A small spinner lure needs a carrier that joins line, fish-shaped body, hook and spinning blade. Datum: body nose at x = 0, belly at z = 0, mid-plane y = 0; x runs to the tail.

- Body: a zinc die casting parted at y = 0, 20 mm long, 12 deep, tapering to both ends. The carrier leaves its nose at z = 7.2.
- Line: 0.16 mm, tied doubled at (-8.1, 16.8) in x and z. The knot must not wander.
- Hook: on a 5 mm split ring, two turns of 0.6 mm wire, held at (20.1, 8.2).
- Blade: on a 5 mm split ring, two turns of 0.5 mm wire, held at (-1.1, 24.6). It is hung after the body is painted.
- Pull between line and hook: 7 N without a lasting bend; at 20 N the hook must stay on.
- The blade's support should give under a bite.
- Wet use, 100,000 a year.

Line and hook should be joined by unbroken metal, so I form one 301 stainless spring wire and have the body cast round it. The nose lies 6.85 mm off the line of pull. At 7 N that is 48 N·mm, or 1,425 MPa in 0.7 mm wire, against a yield I take as 1,600. Wire of 0.6 mm would bend; thicker wire would stiffen the blade's arm.

Inside the body the wire runs in a 6 mm radius bow, forms the tail eye and returns to a 90° hooked end, which stops the eye from drawing out. All of this lies flat in the parting plane.

Line eye and tail eye share a 1.7 mm radius, so one pin bends both. One and a half turns round the lower arm, 0.05 mm clear of it, shut the line eye against a 0.16 mm line. The upper arm ends in a loop 2.3 mm inside, curled through the blade's ring at assembly and closed to 0.02 mm on its own neck.

The part in FreeCAD (millimetres):

```python
"""Wire frame."""

from math import asin, degrees
import FreeCAD as App
import Part
from FreeCAD import Vector

WIRE_D, WIRE_CHAMFER = 0.7, 0.1
TAIL_SLOPE, LOWER_ARM_SLOPE = 28, 42
KINK_R, WIRE_EYE_R, BOW_R, ARM_LOOP_R = 1, 1.7, 6, 1.5
WRAP_R, WRAP_PITCH, WRAP_TURNS = WIRE_D + 0.05, WIRE_D + 0.1, 1.5
LINE_EYE_YAW = degrees(asin(WRAP_R / (2 * WIRE_EYE_R)))  # takes the line eye's second leg behind the lower arm


def pos(x, y=0, z=0):
    return App.Placement(Vector(x, y, z), App.Rotation())


def turned(axis, angle):
    return App.Placement(Vector(0, 0, 0), App.Rotation(Vector(*axis), float(angle)))


FRAME_START = pos(13.7, 0, 5.4) * turned((1, 0, 0), 90) * turned((0, 0, 1), TAIL_SLOPE - 90)
FRAME_BENDS = [  # straight, turn about the wire, bend, centre-line radius, pitch
    (1.2, 0, 90, KINK_R, 0),  # hooked end that anchors the tail eye
    (6, 0, 180, WIRE_EYE_R, 0),  # tail eye
    (11.6, 180, TAIL_SLOPE + LOWER_ARM_SLOPE, BOW_R, 0),  # bow inside the body
    (15.5, 0, 90, WIRE_EYE_R, 0),  # lower arm and line eye
    (0, LINE_EYE_YAW, 180, WIRE_EYE_R, 0),
    (WIRE_EYE_R, LINE_EYE_YAW - 90, 360 * WRAP_TURNS, WRAP_R, -WRAP_PITCH),  # left-hand wrap on the lower arm
    (0, 90, 14, BOW_R, 0),  # upper arm
    (8.2, 0, 35, KINK_R, 0),  # neck
    (1.8, 180, 255, ARM_LOOP_R, 0),  # arm loop
]
FRAME_END = 1.5  # shuts on the neck


def spline(points, start_dir, end_dir):
    """A cubic spline through evenly spaced points, with unit tangents at its ends."""
    spans = len(points) - 1
    step = points[0].distanceToPoint(points[1])
    poles = [points[0], points[0] + start_dir * (step / 3)]
    poles += points[1:-1]
    poles += [points[-1] - end_dir * (step / 3), points[-1]]
    for _ in range(40):  # settles the inner poles so that the curve meets every point
        for k in range(1, spans):
            before, after = poles[k], poles[k + 2]
            if k == 1:
                poles[k + 1] = (points[k] * 12 - before * 3 - after * 2) * (1 / 7)
            elif k == spans - 1:
                poles[k + 1] = (points[k] * 12 - before * 2 - after * 3) * (1 / 7)
            else:
                poles[k + 1] = (points[k] * 6 - before - after) * (1 / 4)
    curve = Part.BSplineCurve()
    curve.buildFromPolesMultsKnots(
        poles, [4] + [1] * (spans - 1) + [4], [step * k for k in range(spans + 1)], False, 3
    )
    return curve.toShape()


def bent(start, bends, end):
    """The centre line of a wire that leaves start along x and bends toward y."""
    here = start
    edges = []
    for straight, turn, angle, radius, pitch in bends:
        if straight:
            edges.append(Part.makeLine(here.Base, (here * pos(straight)).Base))
        centre = here * pos(straight) * turned((1, 0, 0), turn) * pos(0, radius)
        steps = round(angle / 45) if pitch else 2
        spots = [
            centre * turned((0, 0, 1), angle * k / steps) * pos(0, -radius, pitch * angle / 360 * k / steps)
            for k in range(steps + 1)
        ]
        points, here = [spot.Base for spot in spots], spots[-1]
        if pitch:
            tangents = [spot.Rotation.multVec(Vector(1, 0, 0)) for spot in (spots[0], here)]
            edges.append(spline(points, *tangents))
        else:
            edges.append(Part.Arc(*points).toShape())
    edges.append(Part.makeLine(here.Base, (here * pos(end)).Base))
    return Part.Wire(edges)


def round_wire(path, d):
    first = path.Edges[0]
    origin = first.valueAt(first.FirstParameter)
    normal = first.tangentAt(first.FirstParameter)
    profile = Part.Wire([Part.makeCircle(d / 2, origin, normal)])
    return path.makePipeShell([profile], True, False, 0)


frame = round_wire(bent(FRAME_START, FRAME_BENDS, FRAME_END), WIRE_D)
end_edges = [edge for face in frame.Faces if isinstance(face.Surface, Part.Plane) for edge in face.Edges]
frame = frame.makeChamfer(WIRE_CHAMFER, end_edges)

result = frame
Part.show(result)
```
